A drone's landing legs are tied together by level braces. Each crossing needs a connector in two halves; you design the left half. Four per aircraft, 1,600 a year.

Datum: where the axes of leg and brace meet. The leg is a straight 22 mm aluminium tube at this point. The brace is a 12 mm aluminium tube that meets it at 76.7 degrees and ends 17.7 mm short of the datum. An M4 bolt runs through the leg at the datum, square to both tubes. The two halves meet in the plane of the two axes, and the other half mirrors this one.

In a 3 g landing the leaning leg tries to splay and pulls about 145 N along the brace. The brace may be glued. The legs drag through wet crop and fertiliser, so avoid traps for stalks.

Splitting the connector in the plane of both tubes lets each half mould without slides, and lets it be fitted after the leg is bent. I use PA6-GF30, which won't corrode against the aluminium.

The leg's shell is 28 mm across and 26 mm long, about 3 mm thick. The brace's socket is 17 mm across and reaches 42 mm from the datum, so 24 mm of brace is bonded. At 145 N over that length of 12 mm tube, the glue sees under 0.2 MPa.

Each half stops 0.2 mm short of the middle plane. The bolt therefore draws the shells onto the tubes before the halves can touch. As it also passes through the leg, the tee can't slide or turn.

A boss raises the bolt's seat to a flat 15 mm from the datum. The socket's end stands 2.5 mm proud of the brace, and the shell's ends stand 3 mm proud of the leg. Bevels only 1 mm and 0.7 mm long would leave these steps nearly square, and they could still catch stalks. The bevels are therefore laid back to 45 degrees: 2.5 mm long on the socket and 3 mm on each end of the shell.

The part in build123d (millimetres):

```python
"""Left tee half."""

from math import acos, cos, degrees, radians, sin, tan
from build123d import *

SHUT_OFF = 3
ARM_Z = 467
BEAM_H = 50
FLOOR_Z = ARM_Z - BEAM_H / 2
TRAY_WALL = 3
BELLY_Z = FLOOR_Z - TRAY_WALL
LEG_D = 22
LEG_LEAN = 14
PAD_D = 36
FOOT_Y = 241
FOOT_Z = PAD_D / 2
LEG_PLATE_T = 6.35
LEG_CORNERS = [(200, BELLY_Z - LEG_PLATE_T), (334, FOOT_Z), (176, FOOT_Z), (122, 125)]
BRACE_D = 12
TEE_D, TEE_L, TEE_BEVEL, TEE_SOCKET_D, TEE_SEAT, TEE_REACH, TEE_BOSS = 28, 26, 3, 17, 17, 42, 15
CUT = Mode.SUBTRACT


def outline(*corners):
    """A flat face through corners (u, v) or (u, v, radius)."""
    face = Face(Wire.make_polygon([c[:2] for c in corners]))
    for u, v, radius in (c for c in corners if len(c) > 2 and c[2] > 0):
        face = face.fillet_2d(radius, [face.vertices().sort_by_distance((u, v, 0))[0]])
    return face if face.normal_at().Z > 0 else -face


def both_sides(half):
    """Corners of the +v half, followed by their mirror images."""
    return [*half, *[(u, -v, *rest) for u, v, *rest in reversed(half)]]


def polar(radius, angle):
    return radius * cos(radians(angle)), radius * sin(radians(angle))


def prism(face, start, end, draft=0, on=Plane.XY):
    """The face drawn from start to end along the plane's normal, narrowing by the draft on its way."""
    way = on.z_dir * (end - start)
    face = on.offset(start) * face
    face = face if face.normal_at().dot(way) > 0 else -face
    solid = Solid.extrude(face, way)
    if draft:
        sides = [f for f in solid.faces() if abs(f.normal_at().dot(on.z_dir)) < 0.5]
        solid = solid.draft(sides, Plane(on.offset(start).origin, z_dir=way), draft)
    return solid


def peg(spot, d, start, end, draft=0, on=Plane.XY):
    """A round of diameter d at start that narrows by the draft toward end."""
    base = Plane(on.from_local_coords((*spot, start)), x_dir=on.x_dir, z_dir=on.z_dir * (end - start))
    length = abs(end - start)
    return Solid.make_cone(d / 2, d / 2 - length * tan(radians(draft)), length, base) if draft else Solid.make_cylinder(d / 2, length, base)


def pad(face, start, end, draft=0, on=Plane.XY, mode=Mode.ADD):
    add(prism(face, start, end, draft, on), mode=mode)


def bosses(spots, d, start, end, draft=0, on=Plane.XY, mode=Mode.ADD):
    add([peg(spot, d, start, end, draft, on) for spot in spots], mode=mode)


def holes(spots, d, start, end, draft=0, on=Plane.XY):
    bosses(spots, d, start, end, draft, on, CUT)


def turned(*profile, about=Axis.Z, mode=Mode.ADD):
    """Revolves corners (radius, place along the axis[, fillet]) about Z or X."""
    section = Plane.XZ * outline(*profile) if about == Axis.Z else outline(*[(x, r, *rest) for r, x, *rest in profile])
    revolve(section, about, mode=mode)


AXIS = [(0, 0)]


def on_leg(x, z):
    return Vector(x, FOOT_Y - (z - FOOT_Z) * tan(radians(LEG_LEAN)), z)


def strut(end):
    """Top and downward direction of the left leg's front (1) or rear (-1) strut."""
    top, foot = (on_leg(end * x, z) for x, z in LEG_CORNERS[:2])
    return top, (foot - top).normalized()


TEE_ANGLE = degrees(acos(strut(1)[1].Y))
TEE_RING = Plane((0, 0, 0), x_dir=(*polar(1, TEE_ANGLE + 90), 0), z_dir=(*polar(1, TEE_ANGLE), 0))


def tee_bores():
    """The seats of leg and brace, which close in leaning faces beyond the shells' ends."""
    end = TEE_L / 2
    ridge = end + TEE_D / 2 * tan(radians(SHUT_OFF))
    with BuildPart() as leg:
        bosses(AXIS, LEG_D + 0.06, -TEE_L, TEE_L)
        pad(outline(*both_sides([(-TEE_D / 2, end), (0, ridge), (TEE_D / 2, end)])), -TEE_D, TEE_D, on=Plane.YZ, mode=Mode.INTERSECT)
    with BuildPart() as seat:
        turned((0, TEE_SEAT - 3), (BRACE_D / 2 + 0.03, TEE_SEAT - 1.5), (BRACE_D / 2 + 0.03, TEE_REACH), (0, TEE_REACH + 0.5), about=Axis.X)
    return [TEE_RING.location * leg.part, seat.part]


way = 1

# The ends of shell and socket are bevelled at 45 degrees, so that stalks slide off.
with BuildPart() as ring:
    turned(*both_sides([(0, TEE_L / 2), (LEG_D / 2, TEE_L / 2), (TEE_D / 2, TEE_L / 2 - TEE_BEVEL)]))
with BuildPart() as tee:
    add(TEE_RING.location * Rot(0, 0, 90) * ring.part)
    turned((0, 0), (TEE_SOCKET_D / 2, 0), (TEE_SOCKET_D / 2, TEE_REACH - (TEE_SOCKET_D - BRACE_D) / 2), (BRACE_D / 2, TEE_REACH), (0, TEE_REACH), about=Axis.X)
    bosses(AXIS, 10, way * TEE_BOSS, way * 8, -5)
    add(tee_bores(), mode=CUT)
    holes(AXIS, 4.4, 0, way * TEE_BOSS, -0.6)
    split(bisect_by=Plane((0, 0, way * 0.2), z_dir=(0, 0, way)))

result = tee.part
```
